A blower and a valve island need a common base, low in each of two table frames. The same piece should suit both. Take the middle of the base as datum, with x across and y along.

- Blower: 32 kg, foot 8 thick, four M8 screws at x ±100, y -220 and -40.
- Valve island: 1.8 kg, foot 8 thick, two M6 screws at x ±90, y 200.
- An earth screw, M6, at x -105, y 70.

In one frame the base rests on a beam that runs along y and reaches from x = 90 outward. In the other it rests on a tube 60 wide along its middle. Both are steel, and the base stays on them for good. Nuts cannot be reached from below. All the screws for the feet are 16 long. 120 a year.

Since no nut can be reached, every thread has to be in the base itself. That calls for a plate rather than folded sheet.

- Material: S235, 10 thick, welded to the frames. It is cut by laser, then drilled and tapped in a jig.
- Threads: the 16 mm screws pass through 8 mm feet and enter 8 deep. They end inside the plate, so the holes at x = 90 and 100 can lie over the beam of the first frame.
- Size: 300 x 640. The width leaves 50 outside the blower's screws and gives 60 of overlap on the beam that begins at x = 90. The corners are rounded by 15.
- Strength: on that beam the blower hangs 90 outside the support. 314 N x 90 mm on a section of 640 x 10² / 6 = 10,700 mm³ gives under 3 MPa.

In the second frame all holes fall outside the 60 mm tube.

The part in FreeCAD (millimetres):

```python
"""Service plate."""

import FreeCAD as App
import Part
from FreeCAD import Vector

UP = Vector(0, 0, 1)


def both(half, centre=0):
    return centre - half, centre + half


def span(ends):
    return ends[1] - ends[0]


def grid(xs, ys, z=0):
    return [(x, y, z) for x in xs for y in ys]


def shifted(points, dx=0, dy=0, z=0):
    return [(p[0] + dx, p[1] + dy, z) for p in points]


SERVICE_PLATE = (300, 640, 10)
PUMP_Y = -130
VALVE_Y = 200
FRAME_EARTH = (-105, 70)
PUMP_HOLES = grid(both(100), both(90))
VALVE_HOLES = grid(both(90), [0])


def holes(points, d, depth, way=UP):
    """Holes from a face that looks that way."""
    return [Part.makeCylinder(d / 2, depth, Vector(*p), way * -1) for p in points]


def plate(xs, ys, thickness, corner=0, z=0):
    blank = Part.makeBox(span(xs), span(ys), thickness, Vector(xs[0], ys[0], z))
    if corner:
        upright = [e for e in blank.Edges if e.BoundBox.ZLength > thickness / 2]
        blank = blank.makeFillet(corner, upright)
    return blank


width, length, thickness = SERVICE_PLATE
base = plate(both(width / 2), both(length / 2), thickness, 15)
base = base.cut(holes(shifted(PUMP_HOLES, 0, PUMP_Y, thickness), 8, thickness))
base = base.cut(holes(shifted(VALVE_HOLES, 0, VALVE_Y, thickness) + [(*FRAME_EARTH, thickness)], 6, thickness))

result = base
Part.show(result)
```
